- First gear of a small reduction drive, carried by the motor shaft.
- Shaft: 2 mm steel with a fine knurl at its tip, standing 9.5 mm out of the motor's front face. All distances below are from that face, along the shaft.
- It drives a nylon face gear with 24 teeth, module 0.5. That gear's axis crosses the shaft at right angles at 14.5 mm, and its teeth lie between 7.6 and 8.8 mm. Their tips are 1.95 mm and their roots 3.0 mm from the shaft's axis.
- Ratio wanted: 2.67 to 1.
- Room: the case narrows to 5.4 mm at 3.2 mm and is 7.2 mm wide from 5.1 mm on. The face gear's hub begins at 12.3 mm.
- Duty: up to 9,600 rpm, about 3 N mm at the current limit, in silicone grease.
- Fitted once, without measuring its position; 10,000 a year.

A ratio of 2.67 against 24 teeth means 9 teeth. The gear is moulded in acetal, which runs well on nylon and is stiff enough to grip a shaft.

So few teeth leave little material over the bore. I shift the profile outward by a quarter module, which puts the root at 1.75 mm radius. The bore is 1.94 mm, so 0.76 mm of wall remains in the middle of each gap, where the straight root dips to 1.73 mm. It is 0.06 mm tight on the shaft, and the knurl adds grip. The tooth force is only 3 / 2.25 = 1.3 N.

The bore is blind and 4.0 mm deep. The gear is pressed on until the shaft meets the floor, so its place needs no gauge: it then runs from 5.5 to 10.4 mm. The start lies past the narrow part of the case, which the 5.7 mm tip circle would not clear. The closed end also gives a central place for the gate.

CAD program (FreeCAD, mm):

```python
"""Pinion. Pressed on until the motor's shaft meets the floor of its bore.

z = 0 is the open end, 5.5 mm from the motor's front face; +z points away from the motor.
CASE_FRONT (the motor's front face) and PINION_X (the open end) are measured along the motor shaft from the axis of the drive's output shaft, 12 mm beyond that of the face gear.
"""

import math
import FreeCAD as App
import Part
from FreeCAD import Vector

LEAD_IN = 0.3
CASE_FRONT = -26.5
PRESS_BORE = 1.94
MODULE = 0.5
PRESSURE_ANGLE = 20
TOOTH_THINNING = 0.05
PINION_TEETH = 9
PINION_X, PINION_LENGTH = -21, 4.9
MOTOR_SHAFT = 9.5
PINION_BORE_DEPTH = CASE_FRONT + MOTOR_SHAFT - PINION_X


def polar(radius, degrees):
    return Vector(radius * math.cos(math.radians(degrees)), radius * math.sin(math.radians(degrees)), 0)


def lead_in(d, size=LEAD_IN):
    """A chamfer on the mouth, at z = 0, of a bore that runs up from there."""
    return Part.makeCone(d / 2 + size, d / 2 - 0.1, size + 0.1)


def spur(teeth, shift=0, addendum=1):
    """An involute outline, with a tooth on +x."""
    angle = math.radians(PRESSURE_ANGLE)
    pitch_r = MODULE * teeth / 2
    base_r, tip_r, root_r = pitch_r * math.cos(angle), pitch_r + MODULE * (addendum + shift), pitch_r - MODULE * (1.25 - shift)
    thickness = MODULE * (math.pi / 2 + 2 * shift * math.tan(angle)) - TOOTH_THINNING

    def involute(a):
        return math.tan(a) - a

    def half(r):
        return math.degrees(thickness / 2 / pitch_r + involute(angle) - involute(math.acos(min(base_r / r, 1))))

    middle_r = (2 * base_r + tip_r) / 3
    edges = []
    for k in range(teeth):
        middle = k * 360 / teeth

        def at(r, side, ahead=0):
            return polar(r, middle + ahead + side * half(r))

        edges += [
            Part.makeLine(at(root_r, -1), at(base_r, -1)),
            Part.Arc(at(base_r, -1), at(middle_r, -1), at(tip_r, -1)).toShape(),
            Part.makeLine(at(tip_r, -1), at(tip_r, 1)),
            Part.Arc(at(tip_r, 1), at(middle_r, 1), at(base_r, 1)).toShape(),
            Part.makeLine(at(base_r, 1), at(root_r, 1)),
            Part.makeLine(at(root_r, 1), at(root_r, -1, 360 / teeth)),
        ]
    return Part.Face(Part.Wire(edges))


pinion = spur(PINION_TEETH, shift=0.25, addendum=0.95).extrude(Vector(0, 0, PINION_LENGTH))
pinion = pinion.cut(Part.makeCylinder(PRESS_BORE / 2, PINION_BORE_DEPTH))
pinion = pinion.cut(lead_in(PRESS_BORE))

result = pinion
Part.show(result)
```
